- Purpose: second reduction in a mini servo, turning round a fixed post that stands inside the gear.
- Datum: the post's axis, z = 0 at the underside of the wheel's teeth.
- The post is Ø5.3 and ends at z = 2.65. A pinion rests on it and carries this wheel on a Ø2.525 stub, which enters from above and starts at z = 2.8.
- Driven by a hardened pinion of 8 teeth, module 0.3, 20 degrees, shift +0.45, at 6.45 mm centres, with teeth from z = -0.4 to 1.05.
- On that same neighbouring axis a Ø5.68 pinion turns from z = 1.2 to 4.4, and a wide wheel begins at z = 4.4. Keep 0.4 below both.
- Stall torque 0.048 N m, about 890 rpm, in grease.
- 50,000 needed each year.

The teeth have to sit low and the hub high, with a post between them, so the wheel becomes a bell.

The neighbouring pinion allows a radius of 6.45 - 2.84 = 3.61 mm above the teeth, and the post takes 2.65 mm. I make the bell 6.8 mm outside and 5.6 mm inside. That leaves 0.6 mm of wall, 0.15 mm round the post and 0.21 mm to the pinion.

The rim has 35 teeth, from (6.45 - 1.2) x 2 / 0.3, shifted inward to suit the pinion. It is 0.8 mm thick, which keeps 0.4 mm below the part above. The load there is 0.048 N m / 5.25 mm = 9 N, on a narrow face against a hardened pinion, so I use tempered 42CrMo4.

The roof is 1.2 mm thick, which gives the pressed stub more length to hold the bell straight. The blank is turned from bar, hollowed from the back and hobbed.

The model, in CadQuery:

```python
"""Second wheel."""

import math

import cadquery as cq


class Teeth:
    """Involute teeth. shift and trim, by which the tips are turned down, are in modules; backlash is taken off the tooth's thickness."""

    def __init__(self, module, count, shift, backlash, trim=0, pressure_angle=20):
        self.module = module
        self.count = count
        self.shift = shift
        self.backlash = backlash
        self.trim = trim
        self.pressure_angle = pressure_angle

    @property
    def pitch_r(self):
        return self.module * self.count / 2

    @property
    def tip_r(self):
        return self.pitch_r + self.module * (1 + self.shift - self.trim)

    @property
    def root_r(self):
        return self.pitch_r - self.module * (1.25 - self.shift)


MODULE = 0.3
SHIFT = 0.45  # pinions outward and wheels inward, against undercut
BACKLASH = 0.03  # off the wheels' teeth
WHEEL_2 = Teeth(MODULE, 35, -SHIFT, BACKLASH)
GEAR_GAP = 0.4
EDGE = 0.1  # chamfer of the small gears
HUB_PROUD = 0.15
WHEEL_1_T = 0.7
WHEEL_2_T, WHEEL_2_BORE_D = 0.8, 2.5
BELL_D, BELL_ROOM_D, BELL_ROOF_T = 6.8, 5.6, 1.2  # the bell covers the fixed post, called turret in the names here
GEAR_1_Z = 18
TURRET_Z = 21.9
WHEEL_2_Z = GEAR_1_Z + HUB_PROUD + WHEEL_1_T + GEAR_GAP
WHEEL_2_TOP_Z = TURRET_Z + HUB_PROUD + BELL_ROOF_T


def polar(radius, degrees):
    return radius * math.cos(math.radians(degrees)), radius * math.sin(math.radians(degrees))


def gear_outline(teeth):
    """All teeth of a gear, the first one centred on +x."""
    tip_r, root_r, pressure = teeth.tip_r, teeth.root_r, math.radians(teeth.pressure_angle)
    base_r = teeth.pitch_r * math.cos(pressure)
    thickness = teeth.module * (math.pi / 2 + 2 * teeth.shift * math.tan(pressure)) - teeth.backlash

    def half_tooth(r):
        roll = math.acos(min(base_r / r, 1))
        return math.degrees(thickness / (2 * teeth.pitch_r) + math.tan(pressure) - pressure - math.tan(roll) + roll)

    foot_r = max(base_r, root_r)
    radii = [foot_r + (tip_r - foot_r) * f for f in (0, 0.15, 0.4, 0.7, 1)]
    step, foot = 360 / teeth.count, half_tooth(foot_r)
    outline = cq.Workplane("XY").moveTo(*polar(root_r, -foot))
    for middle in (k * step for k in range(teeth.count)):
        rising = [polar(r, middle - half_tooth(r)) for r in radii]
        falling = [polar(r, middle + half_tooth(r)) for r in reversed(radii)]
        if foot_r > root_r:
            outline = outline.lineTo(*rising[0])
        outline = (
            outline.spline(rising[1:], includeCurrent=True)
            .threePointArc(polar(tip_r, middle), falling[0])
            .spline(falling[1:], includeCurrent=True)
        )
        if foot_r > root_r:
            outline = outline.lineTo(*polar(root_r, middle + foot))
        outline = outline.threePointArc(polar(root_r, middle + step / 2), polar(root_r, middle + step - foot))
    return outline.close()


height = WHEEL_2_TOP_Z - WHEEL_2_Z
bell = cq.Workplane("XY").circle(BELL_D / 2).extrude(height).faces(">Z").edges().chamfer(2 * EDGE)
bell_room = cq.Workplane("XY").circle(BELL_ROOM_D / 2).extrude(height - BELL_ROOF_T)

result = (
    gear_outline(WHEEL_2)
    .extrude(WHEEL_2_T)
    .union(bell)
    .cut(bell_room)
    .faces(">Z")
    .workplane(origin=(0, 0, height))
    .cskHole(WHEEL_2_BORE_D, WHEEL_2_BORE_D + 2 * EDGE, 90)
)
```
